One hand on a lever turns the work of an indexing fixture; this collar carries that lever and the sprung 8 mm pawl that drives the spindle's ratchet, and swings 48 degrees on a 57.92 mm spindle diameter. In mm from the spindle's axis and the body's front face (toward the hand, up, forward), the lever is 9 thick and rocks on a 5 mm upright pin at -7, 38, 14, against a 3 mm pin at 6.5, 38, 13.9; the pawl leans 20 degrees from upright, away from the hand, and slides 11.5 off centre on that same side, 14 forward; a 5 mm stop pin at 0, -34.5 stands out 3.5; an 8 mm release rod at 25, 38 stands out 5.8; and a spindle flange 22 forward closes in by 0.3 as wear is taken up. A 4.5 mm spring at 0, 37, seated 3 forward, presses the lever forward to its rest; the spindle's M5 collet key, level with the axis on the side away from the hand and 5 forward, is changed through a hole in the collar. The hand presses with up to 150 N, 150 mm from the axis, among coolant and chips; 1,000 a year are needed.

This is a ring with a tall ear on one side. Cut from solid it would be mostly chips, so it is sand cast in ductile iron with 1.2 degrees of draft from one parting, then machined and painted. Ductile iron also takes the knock at the end of each stroke, which comes on top of the hand's steady push: 150 N × 150 / 34.5 = 650 N on the stop pin.

- **Length:** 21.65 mm leaves 0.35 mm between flange and body, so it still turns after 0.3 mm of take-up.
- **Ear:** it ends 6.8 mm in front of the body and sweeps past the release rod with 1 mm to spare, or 0.7 mm when the collar has moved back 0.3 mm against the body.
- **Lever slot:** 9.2 mm wide, and open to the front and the hand side, so that the lever can rock.
- **Stop slot:** an arc 6 mm wide and 4 mm deep in the rear face. Its two ends set the 48 degrees.
- **Pawl bore:** it runs out through the ear and is tapped M10 there, so pawl and spring go in from outside.

The model, in CadQuery:

```python
"""Ratchet collar.

The origin is on the spindle's axis at the body's front face. x runs away from the hand, y up and z rearward,
so x and z have the opposite signs to the brief's places. LEVER_X and LIMIT_X lie along z, PIVOT_Y and LIMIT_Y along x.
"""

from math import cos, degrees, radians, sin
import cadquery as cq

TIGHT = 0.02
DRAFT = 1.2
TAKE_UP = 0.3
FLANGE_REAR = -22
COLLET_KEY_AT = -5
ACCESS_D = 5.5
RATCHET_D = 58
TOOTH_FLANK = 7
HOLE_R = 38
COLLAR_R, COLLAR_FRONT, COLLAR_REAR, COLLAR_SWING = 40.5, FLANGE_REAR + 0.05, -TAKE_UP, 48
EAR_REAR, EAR_NEAR, EAR_FAR, EAR_TOP, EAR_R = -6.8, -16, 35, 56, 18
FOOT_HALF, FOOT_LOW = 13, -43
LEVER_X = -14
PIVOT_Y = 7
LEVER_T = 9
LEVER_REST = -4.5
LEVER_SLOT_W, LEVER_SLOT_END, LEVER_SLOT_FLOOR = LEVER_T + 0.2, 17.5, -4.5
DOWEL_D = 5
LIMIT_D, LIMIT_HOLE_D, LIMIT_ARM = 3, 5.3, 13.5
ROCK = degrees((LIMIT_HOLE_D - LIMIT_D) / LIMIT_ARM)
LIMIT_X, LIMIT_Y = LEVER_X + LIMIT_ARM * sin(radians(LEVER_REST + ROCK / 2)), PIVOT_Y - LIMIT_ARM * cos(radians(LEVER_REST + ROCK / 2))
RETURN_HOLE_D = 5.2
RETURN_DROP = 1
RETURN_SEAT = -3
PAWL_D = 8
PAWL_LEAN = -20
PAWL_OFFSET = TOOTH_FLANK + 0.5 + PAWL_D / 2
PAWL_PLUG_D = 10
PAWL_TAP_END = 44
PAWL_DRILL_END = 41.5
STOP_R = 34.5
STOP_SLOT_W = 6
STOP_SLOT_DEEP = 4


def collar_blank(rear=COLLAR_REAR):
    ear = [(EAR_NEAR, 0), (EAR_FAR + 2, 0), (EAR_FAR, EAR_TOP), (EAR_NEAR, EAR_TOP - 3.5), (EAR_NEAR, 0)]
    foot = [(-FOOT_HALF, 0), (-FOOT_HALF, FOOT_LOW), (FOOT_HALF, FOOT_LOW), (FOOT_HALF, 0), (-FOOT_HALF, 0)]
    shape = cq.Sketch().circle(COLLAR_R).polygon(ear).polygon(foot).clean()
    for x, y, radius in (
        (EAR_FAR, EAR_TOP, EAR_R),
        (EAR_NEAR, EAR_TOP - 3.5, 3),
        (-FOOT_HALF, FOOT_LOW, 2),
        (FOOT_HALF, FOOT_LOW, 2),
        (EAR_NEAR, COLLAR_R - 3, 4),
        (EAR_FAR + 2, 18, 4),
        (-FOOT_HALF, 2 - COLLAR_R, 2.5),
        (FOOT_HALF, 2 - COLLAR_R, 2.5),
    ):
        shape = shape.reset().vertices(cq.NearestToPointSelector((x, y, 0))).fillet(radius).reset()
    return (
        cq.Workplane("XY", origin=(0, 0, COLLAR_FRONT))
        .placeSketch(shape)
        .extrude(rear - COLLAR_FRONT, taper=DRAFT)
    )


def stop_slot_ends():
    """The angles of the slot's two centres; its ends meet the stop pin."""
    slack = degrees((STOP_SLOT_W - DOWEL_D) / 2 / STOP_R)
    return -90 - COLLAR_SWING + slack, -90 - slack


def polar(radius, angle):
    return radius * cos(radians(angle)), radius * sin(radians(angle))


collar = collar_blank()

ear_step = (
    cq.Workplane("XY", origin=(0, 0, EAR_REAR))
    .center(0, COLLAR_R)
    .rect(4 * COLLAR_R, 2 * COLLAR_R)
    .extrude(-EAR_REAR)
    .cut(cq.Workplane("XY", origin=(0, 0, EAR_REAR - 1)).circle(COLLAR_R + 0.2).extrude(2 - EAR_REAR))
)
collar = collar.cut(ear_step)
collar = collar.cut(cq.Workplane("XY").circle(RATCHET_D / 2).extrude(50, both=True))

low, high = HOLE_R - LEVER_SLOT_W / 2, HOLE_R + LEVER_SLOT_W / 2
lever_slot = (
    cq.Workplane("XY", origin=(0, 0, LEVER_SLOT_FLOOR))
    .polyline([(-COLLAR_R, low), (LEVER_SLOT_END, low), (LEVER_SLOT_END, high), (-COLLAR_R, high)])
    .close()
    .extrude(-30)
    .edges("|Z and >X")
    .fillet(4.2)
)
collar = collar.cut(lever_slot)
collar = collar.cut(
    cq.Workplane("XY", origin=(0, HOLE_R - RETURN_DROP, RETURN_SEAT)).circle(RETURN_HOLE_D / 2).extrude(-2)
)

start, end = stop_slot_ends()
inner, outer = STOP_R - STOP_SLOT_W / 2, STOP_R + STOP_SLOT_W / 2
stop_slot = (
    cq.Workplane("XY", origin=(0, 0, COLLAR_REAR))
    .moveTo(*polar(outer, start))
    .threePointArc(polar(outer, (start + end) / 2), polar(outer, end))
    .tangentArcPoint(polar(inner, end), relative=False)
    .threePointArc(polar(inner, (start + end) / 2), polar(inner, start))
    .tangentArcPoint(polar(outer, start), relative=False)
    .close()
    .extrude(-STOP_SLOT_DEEP)
)
collar = collar.cut(stop_slot)

for d, y, station in ((DOWEL_D, PIVOT_Y, LEVER_X), (LIMIT_D, LIMIT_Y, LIMIT_X)):
    collar = collar.cut(
        cq.Workplane("XZ", origin=(y, 0, station)).circle((d - TIGHT) / 2).extrude(-2 * EAR_TOP)
    )
for d, floor in ((PAWL_D, 0), (PAWL_PLUG_D - 1.5, PAWL_DRILL_END), (PAWL_PLUG_D, PAWL_TAP_END)):
    collar = collar.cut(
        cq.Workplane("XZ", origin=(PAWL_OFFSET, floor, LEVER_X))
        .circle(d / 2)
        .extrude(-EAR_TOP)
        .rotate((0, 0, 0), (0, 0, 1), PAWL_LEAN)
    )
collar = collar.cut(cq.Workplane("YZ", origin=(0, 0, COLLET_KEY_AT)).circle(ACCESS_D / 2).extrude(EAR_TOP))

result = collar
```
